Each rotor of a small toy quadcopter is driven through one pair of gears. This is the wheel on the rotor's shaft.

Datum: top of the shaft's 1.8 mm collar; heights upward.
- Ratio 23:11. The pinion is acetal, module 0.4, 20°, 11 teeth with +0.3 profile shift, 6.8 mm away, from 0.85 to 4.85 mm.
- The shaft is 1 mm, with a knurl of 1.05 mm across its crests from 0.55 to 2.95 mm.
- A bronze bush of 2.4 mm diameter has its underside at 3.35 mm. The rotor's lift, 0.3 N, reaches it through the wheel.
- The housing leaves a radius of 5.5 mm, and its roof is at 3.55 mm.
- Peak torque is 2.0 mN m, at up to 17,400 rpm, unlubricated after assembly.
- 400,000 a year.

At 400,000 a year a moulded wheel beats a cut one. I take nylon PA6, which runs quietly and dry against the acetal pinion.

The pinion's +0.3 shift must be matched by -0.3 here, so that 34 teeth of module 0.4 still mesh at 6.8 mm. That makes the wheel 9.8 mm across and leaves 0.6 mm to the housing. The tooth force is 2.0 / 4.6 = 0.43 N. On a 2 mm face with a form factor near 0.3 that is 0.43 / (2 x 0.4 x 0.3), about 2 MPa, so the face can be this narrow. The teeth stand from 1.1 to 3.1 mm, within the pinion's length.

A 2.8 mm hub runs from the collar to 3.2 mm. It covers the whole knurl and leaves 0.15 mm under the bush, against which its top face carries the lift. The bore is 0.95 mm, so the knurl bites, with a lead-in at the collar end to start the shaft straight.

The model, in FreeCAD:

```python
"""Spur gear. The top of the shaft's collar is at z = 29.15, and z runs upward."""

import math
import FreeCAD as App
import Part
from FreeCAD import Vector

MODULE = 0.4
GEAR_TEETH = 23
SHIFT = 0.3
BACKLASH = 0.1
SHAFT_D = 1
PRESS = 0.05
COLLAR_Z = (28.65, 29.15)
BUSH_D = 2.4
GEAR_Z, GEAR_HUB_Z = (30.25, 32.25), (COLLAR_Z[1], 32.35)


def post(radius, z0, z1):
    return Part.makeCylinder(radius, z1 - z0, Vector(0, 0, z0))


def gear_plan(teeth, shift):
    """Involute teeth of 20 degrees, one of them on +x."""
    pitch, pressure = MODULE * teeth / 2, math.radians(20)
    base, root, tip = pitch * math.cos(pressure), pitch + MODULE * (shift - 1.25), pitch + MODULE * (shift + 1)

    def involute(r):
        a = math.acos(min(base / r, 1))
        return math.tan(a) - a

    def half(r):
        thickness = MODULE * (math.pi / 2 + 2 * shift * math.tan(pressure)) - BACKLASH / 2
        return math.degrees(thickness / (2 * pitch) + involute(pitch) - involute(r))

    def spot(r, a):
        return Vector(r * math.cos(math.radians(a)), r * math.sin(math.radians(a)), 0)

    def spline(points):
        curve = Part.BSplineCurve()
        curve.interpolate(points)
        return curve.toShape()

    radii, step, edges = [base + (tip - base) * k / 4 for k in range(5)], 360 / teeth, []
    for middle in (k * step for k in range(teeth)):
        rising = [spot(r, middle - half(r)) for r in radii]
        falling = [spot(r, middle + half(r)) for r in reversed(radii)]
        root_start, root_end = spot(root, middle + half(root)), spot(root, middle + step - half(root))
        edges.append(Part.LineSegment(spot(root, middle - half(root)), rising[0]).toShape())
        edges.append(spline(rising))
        edges.append(Part.Arc(rising[-1], spot(tip, middle), falling[0]).toShape())
        edges.append(spline(falling))
        edges.append(Part.LineSegment(falling[-1], root_start).toShape())
        edges.append(Part.Arc(root_start, spot(root, middle + step / 2), root_end).toShape())
    return Part.Face(Part.Wire(edges))


def shaft_bore(z0, z1, diameter=SHAFT_D - PRESS):
    """A press fit on a 1 mm shaft, which enters at z0."""
    radius = diameter / 2
    lead_in = Part.makeCone(radius + 0.2, radius, 0.3, Vector(0, 0, z0))
    return lead_in.fuse(post(radius, z0 + 0.3, z1))


def make_spur_gear():
    plan = gear_plan(GEAR_TEETH, -SHIFT).translated(Vector(0, 0, GEAR_Z[0]))
    gear = plan.extrude(Vector(0, 0, GEAR_Z[1] - GEAR_Z[0]))
    gear = gear.fuse(post(BUSH_D / 2 + 0.2, *GEAR_HUB_Z)).removeSplitter()
    return gear.cut(shaft_bore(*GEAR_HUB_Z))


result = make_spur_gear()
Part.show(result)
```
